Two identical gears turn a toy's drive through 90 degrees, one to one. One design has to suit both places. All distances are from the point where the two axes cross.

- **Upright shaft:** its end is 3.0 mm across and knurled. A 4.0 mm shoulder faces the crossing at 9.0 mm.
- **Axle:** 3.0 mm and knurled. A 5.0 mm collar has its outer face at 4.6 mm.

Each gear is pushed on until it meets its shoulder or collar, and must then be in correct mesh with no adjustment. The housing's walls and roof are at least 9.2 mm from the crossing. The torque is 0.05 N m in normal running and 0.08 to 0.10 N m at overload, greased, at 87 rpm. We use 100,000 a year.

Because one part serves both shafts, both of its ends must be accurate stops. The small end of the teeth lies 4.6 mm from the apex and meets the axle's collar. The hub's end lies at 9.0 mm and meets the shaft's shoulder. Either way the cones share one apex and the mesh is right.

Fourteen teeth of module 1 give a 14 mm pitch circle; the tips are trimmed to 15.4 mm, inside the housing. At the highest overload, 0.10 N m, the load at mid-tooth is 0.10 / 0.0058 = 17 N, or about 19 MPa at the root. Moulded acetal carries that and runs quietly in grease.

The bore is 2.96 mm, tight on the knurl, with a 0.2 mm chamfer at both ends because the gear is pressed on from either side. The flat back beside the 6.4 mm hub touches nothing, so the gate goes there.

The model, in FreeCAD:

```python
"""Mitre gear. Spherical involute teeth, 20 degrees, that run toward the cones' apex at the origin."""

import math
import FreeCAD as App
import Part
from FreeCAD import Vector

SHAFT_END_D = 3.0
PRESSED = 0.04
LEAD_IN = 0.2
MITRE_TEETH, MITRE_MODULE, MITRE_FACE, MITRE_HUB = 14, 1.0, 2.4, 9.0
MITRE_BACK = MITRE_MODULE * MITRE_TEETH / 2
MITRE_TOE = MITRE_BACK - MITRE_FACE
BACKLASH = 0.08


def lean(degrees):
    return math.tan(math.radians(degrees))


def toothed(teeth, flank, z):
    """A wheel's outline. flank: (radius, half angle of the tooth) at root, base circle, middle and tip."""
    polar = lambda r, a: Vector(r * math.cos(a), r * math.sin(a), z)
    edges, pitch = [], 2 * math.pi / teeth
    for k in range(teeth):
        middle = math.pi / 2 + pitch * k
        rise, fall = ([polar(r, middle + way * half) for r, half in flank] for way in (-1, 1))
        edges += [
            Part.LineSegment(rise[0], rise[1]).toShape(),
            Part.Arc(rise[1], rise[2], rise[3]).toShape(),
            Part.LineSegment(rise[3], fall[3]).toShape(),
            Part.Arc(fall[3], fall[2], fall[1]).toShape(),
            Part.LineSegment(fall[1], fall[0]).toShape(),
            Part.LineSegment(fall[0], polar(flank[0][0], middle + pitch - flank[0][1])).toShape(),
        ]
    return Part.Wire(edges)


back, cone, rise = MITRE_BACK, math.pi / 4, math.atan(math.sqrt(2) / MITRE_TEETH)
base = math.asin(math.sin(cone) * math.cos(math.radians(20)))
roll = lambda a: math.acos(min(math.cos(a) / math.cos(base), 1)) / math.sin(base) - math.acos(min(math.tan(base) / math.tan(a), 1))
half = lambda a: math.pi / (2 * MITRE_TEETH) - BACKLASH / back + roll(cone) - roll(max(a, base))
flank = [(math.tan(a), half(a)) for a in (cone - 1.25 * rise, base, (base + cone + 0.9 * rise) / 2, cone + 0.9 * rise)]
bore = (SHAFT_END_D - PRESSED) / 2

outlines = [toothed(MITRE_TEETH, [(r * z, a) for r, a in flank], z) for z in (MITRE_TOE, back)]
gear = Part.makeLoft(outlines, True, True)
gear = gear.common(Part.makeCylinder(back + 0.7 * MITRE_MODULE, back + 1))

hub_length = MITRE_HUB - back
gear = gear.fuse(Part.makeCone(6.4 / 2 + hub_length * lean(2), 6.4 / 2, hub_length, Vector(0, 0, back)))

gear = gear.cut([
    Part.makeCylinder(bore, MITRE_HUB - MITRE_TOE, Vector(0, 0, MITRE_TOE)),
    Part.makeCone(bore + LEAD_IN, bore, LEAD_IN, Vector(0, 0, MITRE_TOE)),
    Part.makeCone(bore, bore + LEAD_IN, LEAD_IN, Vector(0, 0, MITRE_HUB - LEAD_IN)),
])

result = gear
Part.show(result)
```
